This is the front section of a 10 t cart's loading deck, 2,000 mm wide, from 700 to 2,000 mm ahead of the cart's middle. It lies on girders, an outer rim and cross beams, near its rear edge on ribs 300 mm apart, and along both sides of the opening over the drive on stringers, whose flanges reach from 430 to 485 mm off the cart's centreline. The drive sits below and is reached through four loose cover leaves lying side by side, each 222.5 x 636 x 12 mm with 12 mm corners, 2 mm apart and centred 1,430 mm ahead of the middle. They must lie flush with the deck and have 2 mm of play all round. A foot of the load may put 5 t on 300 x 300 mm. We build 120 carts a year.

The leaves fix two things. For a flush surface the deck is 12 mm thick too, and four leaves with their gaps and play need an opening of 900 x 640 mm. I give it 12 mm corners to match theirs.

The thickness must also carry the foot between ribs. With the plate continuous over them, 49 kN x 0.3 / 12 gives 1.2 kN m on a strip 300 mm wide. That is 170 MPa, within S235's 235.

So the section is one plate, 2,000 x 1,300 mm with a single window, cut in one go and welded to what lies under it. At about 190 kg it goes on by crane. I add no holes or stiffeners.

The model, in build123d:

```python
"""Front deck."""

from build123d import *

DECK_L, DECK_W, DECK_T = 4000, 2000, 12
DECK_SEAM = 700
HATCH_W = 900
HATCH_L = 640
BEAM_YS = (300, 1130, 1730)  # backs of the channels; their flanges point away from the hatches
DRIVE_HATCH_Y = -(BEAM_YS[1] + BEAM_YS[2]) / 2


def plate(outline, thickness, holes=(), windows=()):
    """A flat piece about its middle plane. holes: (x, y, d); windows: (x, y, width, height, corner radius)."""
    with BuildPart() as part:
        with BuildSketch():
            with BuildLine():
                Polyline(*outline, close=True)
            make_face()
            for x, y, d in holes:
                with Locations((x, y)):
                    Circle(d / 2, mode=Mode.SUBTRACT)
            for x, y, w, h, r in windows:
                with Locations((x, y)):
                    RectangleRounded(w, h, r, mode=Mode.SUBTRACT)
        extrude(amount=thickness / 2, both=True)
    return part.part


def oblong(x0, x1, y0, y1):
    return [(x0, y0), (x1, y0), (x1, y1), (x0, y1)]


y0 = -DECK_L / 2
y1 = -DECK_SEAM
hatch = DRIVE_HATCH_Y

result = plate(oblong(-DECK_W / 2, DECK_W / 2, y0, y1), DECK_T, windows=[] if hatch is None else [(0, hatch, HATCH_W, HATCH_L, 12)])
```
